A lithium cell keeps a robot's position counts while the power is off. It sits outside on the rear panel so that anyone can change it, and needs a housing that keeps out dust and splashes (IP54).

The panel's outer face is z 0, and the datum is the middle of four M3 threads at x ±22, y ±12.5. The cell is 14.5 mm in diameter and 50.5 long. It lies along x against the panel, from x −31 to 19.5. Its two wires leave the end at x 19.5 and turn down to a plug that stands in a window at x 23. A 1 mm rubber gasket goes under the housing and is 0.85 mm thick when tightened.

Sockets and screws nearby leave 70 mm along x and 36 mm along y. The cell should come away with the housing and not fall out. 150 a year.

I make the housing hold the cell, so a fitter takes off four screws, pulls one plug and has both in hand. It is printed in PA12, which suits 150 a year and is springy enough for a snap fit.

The hood is a half-round tunnel with 2 mm walls and 0.3 mm of play round the cell. Two beads, each 20 mm long, narrow its mouth to 13.7 mm. The 14.5 mm cell has to spread them by 0.8 mm in all to pass, and then stays in.

A small stop at x 19.8 keeps the cell out of the last 10 mm, where the wires turn down to their plug.

The flange is 68.6 × 33 mm and 3 mm thick, which fits the space allowed and gives the gasket a rim 3 mm wide at the ends and 9 mm along the sides. The hood is 19 mm wide, just narrow enough for the screw heads to sit beside it.

The model, in FreeCAD:

```python
"""Cell cover."""

import FreeCAD as App
import Part
from FreeCAD import Vector

SEATED = 0.85  # a gasket under its cover
CLEAR = {2.5: 2.9, 3: 3.4, 4: 4.5, 5: 5.5, 8: 9}
BOARD = (52, 33)
BOARD_HOLES = [(x * 22, y * 12.5) for x in (-1, 1) for y in (-1, 1)]
CELL_END = 19.5
CELL_D = 14.5
CELL_LONG = 50.5


def scallop(r, half):
    """A round-topped bar along X that stands on the seated level; it makes the hood and its tunnel."""
    x, z = -half, CELL_D / 2
    low_left, left = Vector(x, -r, SEATED), Vector(x, -r, z)
    low_right, right = Vector(x, r, SEATED), Vector(x, r, z)
    outline = Part.Wire([
        Part.makeLine(low_left, left),
        Part.Arc(left, Vector(x, 0, z + r), right).toShape(),
        Part.makeLine(right, low_right),
        Part.makeLine(low_right, low_left),
    ])
    return Part.Face(outline).extrude(Vector(2 * half, 0, 0))


CELL_COVER_SEAT = SEATED + 3


def make_cell_cover():
    """A hood over the backup cell and its plug; the connector panel's outer face is z = 0."""
    r, half = CELL_D / 2 + 0.3, CELL_LONG - CELL_END + 0.3
    hood = scallop(r + 2, half + 2)

    plate = Part.makeBox(2 * (half + 3), BOARD[1], CELL_COVER_SEAT - SEATED,
                         Vector(-half - 3, -BOARD[1] / 2, SEATED))
    corners = [e for e in plate.Edges if e.BoundBox.ZLength > 1]
    plate = plate.makeFillet(4, corners)

    cover = hood.fuse(plate).removeSplitter()
    cover = cover.cut(scallop(r, half))

    # stops the cell short of its wires' room
    stop = Part.makeBox(1.7, 10, 4.5, Vector(CELL_END + 0.3, -5, CELL_D - 4))
    # the cell snaps in behind these beads
    beads = [Part.makeCylinder(1, 20, Vector(-10, side * (CELL_D / 2 + 0.6), 4.2), Vector(1, 0, 0))
             for side in (1, -1)]
    cover = cover.multiFuse([stop] + beads).removeSplitter()

    holes = [Part.makeCylinder(CLEAR[3] / 2, CELL_COVER_SEAT + 1, Vector(x, y, 0))
             for x, y in BOARD_HOLES]
    return cover.cut(holes).removeSplitter()


result = make_cell_cover()
Part.show(result)
```
